A rover's suspension arm turns a hexagonal steel shaft. On that shaft, a stop plate has to stay at a set distance from a clamped flange. This part keeps the distance.

- Shaft: 19.05 mm across flats. The part slides on from the end and turns with it.
- From the flange's face to the stop plate's face: 21.3 mm.
- The flange is 46 mm in diameter and the plate's hub 32 mm. Both turn with the shaft.
- Three M4 lock nuts stand on the flange's face, round the part, on a 36 mm circle. Their corners come within 14 mm of the shaft's axis.
- A fixed nut beside the part comes within 24 mm of the shaft's axis.
- It only locates; no drive torque passes through it, and the end load is light.
- Outdoors, with dust and damp.
- Four a year.

The part only fills 21.3 mm of shaft, and everything that touches it turns with it, so wear and strength hardly matter. I print it in ABS: a hexagonal bore costs nothing there, while in metal it would need broaching.

The bore is 19.45 mm across flats, 0.2 mm of room a side, so that it slides along the bar without reaming. The outside is round, 26 mm. That leaves 1.8 mm of wall over the hexagon's corners and 3.3 mm over its flats. It seats well inside the 32 mm hub, and at 13 mm radius it turns 11 mm clear of the fixed nut. The flange's own nuts set the limit: their corners leave 1 mm round the part. That is enough, as they turn with it, but the wall can't grow much thicker.

One end has its edges broken by 0.4 mm, which helps it on to the shaft.

CAD program (FreeCAD, mm):

```python
"""Fork spacer."""

import math
import FreeCAD as App
import Part
from FreeCAD import Vector

TUBE = 25.4
ROCKER_HEX = 19.05  # the shaft, 3/4 inch across flats
PRINT_PLAY = 0.2  # a side, where a print slides into or over its mate
COLLAR_WIDTH = 7
STOP_THICK = 5
FRAME_WIDTH = 660.4
COUPLING_FROM, COUPLING_GAP = 228, 38
BLOCK = 5
FORK_PLAY = 0.5


def hexagon(across):
    radius = across / 2 / math.cos(math.radians(30))
    angles = [math.radians(60 * i) for i in range(6)]
    points = [Vector(radius * math.cos(a), radius * math.sin(a), 0) for a in angles]
    return Part.Face(Part.makePolygon(points + points[:1]))


def shaft_way(shaft):
    """A round hole that clears a hexagon's corners."""
    return round(shaft / math.cos(math.radians(30)) + 1.3)


FORK_X = FRAME_WIDTH / 2 - TUBE - BLOCK - FORK_PLAY - STOP_THICK  # the inner face of the rocker's stop fork
FORK_SPACER = FORK_X - COUPLING_FROM - COUPLING_GAP - COLLAR_WIDTH
length = FORK_SPACER
shaft = ROCKER_HEX

spacer = Part.makeCylinder(shaft_way(shaft) / 2 + 1.5, length)
spacer = spacer.cut(hexagon(shaft + 2 * PRINT_PLAY).extrude(Vector(0, 0, length)))
top_edges = [e for e in spacer.Edges if e.CenterOfMass.z > length - 0.01]
spacer = spacer.makeChamfer(0.4, top_edges)

result = spacer
Part.show(result)
```
